Please design the motor pinion for a welding robot's waist drive. It turns a 90-tooth spur gear of module 1.5 at 90 mm centres, for a 3:1 step.

Measure from the motor's flange along its shaft. The shaft is 19 mm (k6), with a shoulder at 3 mm, a 6 mm key to DIN 6885 and its end at 43 mm. An end washer 32 mm across, held by a screw in the shaft, clamps whatever you put there. The gear's teeth lie from 28 to 42 mm. The motor's pilot stands 5 mm out from the flange, so whatever seats on the shoulder must enter the pilot's recess, 39 mm across. The housing leaves a 56 mm bore around the pinion.

The motor gives 3.2 N m steadily and 9.6 N m at peak, reverses all day and runs at up to 4,000 rpm in grease. Its bearings and encoder must not be pressed or hammered on. Play at the teeth shows up at the torch. Build rate is 300 a year.

Centres and ratio fix 30 teeth and a 45 mm pitch circle. At peak the teeth carry 9.6 / 0.0225 = 427 N. Over 14 mm of width, with a form factor of about 2.5, that is roughly 50 MPa at the root. Strength is easy; wear from constant reversing is the issue. So it is hobbed from 16MnCr5, case-hardened and ground, with its teeth 0.1 mm thinner for backlash.

The teeth run from 27 to 43.5 mm and overlap the gear at both sides. The rest, back to the shaft's shoulder, is a 34 mm hub. It is smaller than the 41.25 mm root circle, so the hob runs out freely, and it enters the pilot's 39 mm recess with 2.5 mm to spare all round.

The bore is 19.02 mm, a slip fit, because the motor bears no pressing. The key takes the torque. The pinion ends 0.5 mm beyond the shaft, so the washer clamps it hard against the shoulder.

The part in CadQuery (millimetres):

```python
"""J1 pinion."""

import math
import cadquery as cq

LEAD_IN = 0.5
SLIP = 0.02
KEYS = {19: (6, 6, 2.8), 22: (6, 6, 2.8), 25: (8, 7, 3.3)}  # DIN 6885: width, height, depth in the hub
J1_MODULE = 1.5
J1_PINION_TEETH = 30


class Motor:
    """An AC servomotor with brake and encoder: shaft and reach."""
    shaft = 19
    reach = 43


def polar(r, angle):
    return r * math.cos(math.radians(angle)), r * math.sin(math.radians(angle))


def spur(module, teeth, backlash=0.1, level=0):
    """An involute wheel of 20 degrees, with a tooth on +x."""
    pitch_r, angle = module * teeth / 2, math.radians(20)
    base_r, root_r, tip_r = pitch_r * math.cos(angle), pitch_r - 1.25 * module, pitch_r + module
    involute = lambda a: math.tan(a) - a
    half = lambda r: math.degrees((math.pi * module / 2 - backlash) / (2 * pitch_r) + involute(angle) - involute(math.acos(base_r / r)))
    radii = (base_r, pitch_r, tip_r)
    wheel = cq.Workplane("XY", origin=(0, 0, level)).moveTo(*polar(root_r, -half(base_r)))
    for k in range(teeth):
        middle = 360 * k / teeth
        rising, falling = ([polar(r, middle + way * half(r)) for r in radii] for way in (-1, 1))
        wheel = (
            wheel.lineTo(*rising[0])
            .threePointArc(rising[1], rising[2])
            .lineTo(*falling[2])
            .threePointArc(falling[1], falling[0])
            .lineTo(*polar(root_r, middle + half(base_r)))
        )
        if k < teeth - 1:
            wheel = wheel.lineTo(*polar(root_r, middle + 360 / teeth - half(base_r)))
    return wheel.close()


def keyway(shaft, start, end):
    width, _, depth = KEYS[shaft]
    return cq.Workplane("XY", origin=(0, 0, start)).box(shaft / 2 + depth, width, end - start, centered=(False, True, False))


PROUD = 0.5


class Pinion:
    """z runs along the driving shaft from its flange. The keyed hub goes on up to the shaft's shoulder and stands proud of its end, so the end washer clamps it."""
    module = J1_MODULE
    teeth = J1_PINION_TEETH
    shaft = Motor.shaft
    hub = 34
    start = 3
    face = (27, Motor.reach + PROUD)
    backlash = 0.1
    bore = Motor.shaft + SLIP  # it slides on, since the motor's bearings and encoder bear no press


gear = Pinion

wheel = spur(gear.module, gear.teeth, gear.backlash, gear.face[0]).extrude(gear.face[1] - gear.face[0])
hub = cq.Workplane("XY", origin=(0, 0, gear.start)).circle(gear.hub / 2).extrude(gear.face[0] - gear.start)

r, start, end = gear.bore / 2, gear.start, gear.face[1]
bore = (
    cq.Workplane("XZ")
    .polyline([
        (0, start),
        (r + LEAD_IN, start),
        (r, start + LEAD_IN),
        (r, end - LEAD_IN),
        (r + LEAD_IN, end),
        (0, end),
    ])
    .close()
    .revolve(360, (0, 0, 0), (0, 1, 0))
)

result = wheel.union(hub).cut(bore).cut(keyway(gear.shaft, start, end))
```
